We need the pipe that carries waste solvent out through the back of a benchtop spin coater to a hose. It is fitted from outside, through the closed rear panel.

Its inner end goes into an earthed aluminium block, whose internal shoulder is the datum. Ahead of the shoulder is an M12 × 1 thread, 21.5 mm deep; 23 mm ahead the passage narrows to 9 mm. Behind the shoulder is a smooth 14 mm bore, 8 mm long, with a flared mouth. The block sets the pipe's fall of 3°.

The panel's outer face is 77 mm behind the shoulder. A rubber grommet of 14 mm bore lines the hole and stands out to 79 mm. The hose has a 12 mm bore. Nothing may reach more than 42 mm behind the panel.

Resist, PGMEA, acetone, isopropanol and water flow by gravity, and resist dries on the walls, so keep at least 8 mm clear. Users can touch the outer end: any metal must be earthed through the block. Make 100 a year.

Solvents and the earth connection both point to stainless steel, so I turn the pipe from 304 tube, 14 mm outside and 9 mm inside, and passivate it. The 9 mm bore leaves 0.5 mm a side for dried resist before the 8 mm limit. A 10 mm bore would leave only (10.7 − 10) / 2 = 0.35 mm of wall at the thread's relief, against 0.85 mm now.

The M12 × 1 thread ends in that 10.7 mm relief, so the pipe screws home on its shoulder, metal to metal. The thread doesn't have to seal: an O-ring 3.5 mm behind the shoulder does. Its groove is 1.1 mm deep, which leaves 1.15 mm to the block's bore and squeezes the 1.5 mm cord by 23%.

The pipe is 122 mm long and ends 25 mm behind the panel. Two flats, 12 mm across, lie just outside the grommet, where a spanner reaches them with the case shut. The last 14 mm is the hose tail, 12 mm across with a 13 mm barb. The barb still passes the 14 mm grommet.

The model, in CadQuery:

```python
"""Drain pipe. The origin is the middle of its inner end, and z runs outward; the shoulder that meets the block's lies at z = 20."""

import cadquery as cq

SIDES = (-1, 1)
GLAND_DEPTH = 1.15
GLAND_W = 2.1
DRAIN_D = 12
DRAIN_BORE = 9
PIPE_D = 14
PIPE_L = 122
PIPE_THREAD = 20
PIPE_RELIEF = 10.7
PIPE_RELIEF_W = 2
PIPE_SEAT = 13.9
PIPE_SEAT_L = 8
PIPE_RING_AT = 23.5
PIPE_FLATS, PIPE_FLATS_W, PIPE_FLATS_AT = 12, 6, 103
HOSE_D, BARB_D, BARB_TIP, BARB_L, BARB_LAND, HOSE_TAIL = 12, 13, 11, 4, 1, 14  # tail for a hose of 12 bore
THREAD_LEAD = 0.7


def half_section(*points):
    """The half section (radius, height) of a round piece."""
    return cq.Workplane("XZ").polyline(points).close()


bore, thread, relief, seat, tube, tail, barb = (d / 2 for d in (DRAIN_BORE, DRAIN_D, PIPE_RELIEF, PIPE_SEAT, PIPE_D, HOSE_D, BARB_D))
run_out, seat_end, crest = PIPE_THREAD - PIPE_RELIEF_W, PIPE_THREAD + PIPE_SEAT_L + 1, PIPE_L - BARB_L

pipe = half_section(
    (bore, 0), (thread - THREAD_LEAD, 0), (thread, THREAD_LEAD), (thread, run_out), (relief, run_out), (relief, PIPE_THREAD),
    (seat, PIPE_THREAD), (seat, seat_end), (tube, seat_end), (tube, PIPE_L - HOSE_TAIL), (tail, PIPE_L - HOSE_TAIL),
    (tail, crest - BARB_LAND), (barb, crest - BARB_LAND), (barb, crest), (BARB_TIP / 2, PIPE_L), (bore, PIPE_L),
).revolve(360, (0, 0, 0), (0, 1, 0))

gland = (
    cq.Workplane("XY", origin=(0, 0, PIPE_RING_AT))
    .circle(PIPE_D)
    .circle(tube - GLAND_DEPTH)
    .extrude(GLAND_W / 2, both=True)
)

# spanner flats
flats = (
    cq.Workplane("XY", origin=(0, 0, PIPE_FLATS_AT))
    .pushPoints([(s * (PIPE_FLATS + PIPE_D) / 2, 0) for s in SIDES])
    .box(PIPE_D, PIPE_D, PIPE_FLATS_W)
)

result = pipe.cut(gland).cut(flats)
```
